Background: a survey drone stands on two parallel skids. Each is held at its middle by a leg's foot fitting and wears a rubber cap at both ends.

Requirements, from the skid's middle and its axis:
- the fitting's sleeve has a 16.4 mm bore and reaches 32 mm each way; an M3 bolt crosses it at 24 mm on one side;
- the sleeve's underside is 11 mm below the axis;
- the caps are 24 mm across, with a 15.6 mm bore 35 mm deep and a 3 mm end rounded by 4 mm;
- the aircraft's centre of mass is at most 490 mm above the ground, and it must not tip forward or back on a 20° slope;
- a hard landing on level ground puts 1,150 N on the fitting;
- wet ground, and as little mass as will do;
- 300 a year.

Not tipping at 20° needs 490 × tan 20° = 178 mm of support each way. A 419 mm tube with its caps touches the ground to about 208 mm, which leaves a reserve for an off-centre load.

The bores call for 16 mm outside. The caps hold the axis 12 mm up and the fitting reaches 11 mm down, so on level ground the skid bends only 1 mm before the fitting bears. Over the 145 mm between sleeve and cap, that takes 94 N at each end and stresses a 1 mm wall to 94 × 145 / 166 = 82 MPa.

Rough ground is harsher. If the caps' outer ends stand on bumps, half the landing load on each would give 575 × 176 / 166 = 610 MPa. The skid's own give softens such a landing. I choose 7075-T6, which yields near 500 MPa, and a drop test must settle whether that is enough.

The tube is sawn and gets one 3.3 mm cross hole, 24 mm off its middle. It is then anodised, since bare 7075 pits on wet ground.

The model, in FreeCAD:

```python
"""Skid, along z from one end at z = 0; its middle is at z = SKID_LONG / 2."""

import FreeCAD as App
import Part
from FreeCAD import Vector

SKID_D = 16
SKID_WALL = 1
SKID_LONG = 419
SKID_BOLT_HOLE = 3.3
TEE_SKID_BOLT = 24

SKID_CROSS_HOLES = (SKID_LONG / 2 + TEE_SKID_BOLT,)
d = SKID_D
wall = SKID_WALL
long = SKID_LONG
holes = SKID_CROSS_HOLES
hole_d = SKID_BOLT_HOLE

length = Part.makeCylinder(d / 2, long).cut(Part.makeCylinder(d / 2 - wall, long))
for z in holes:
    length = length.cut(Part.makeCylinder(hole_d / 2, 2 * d, Vector(0, -d, z), Vector(0, 1, 0)))

result = length
Part.show(result)
```
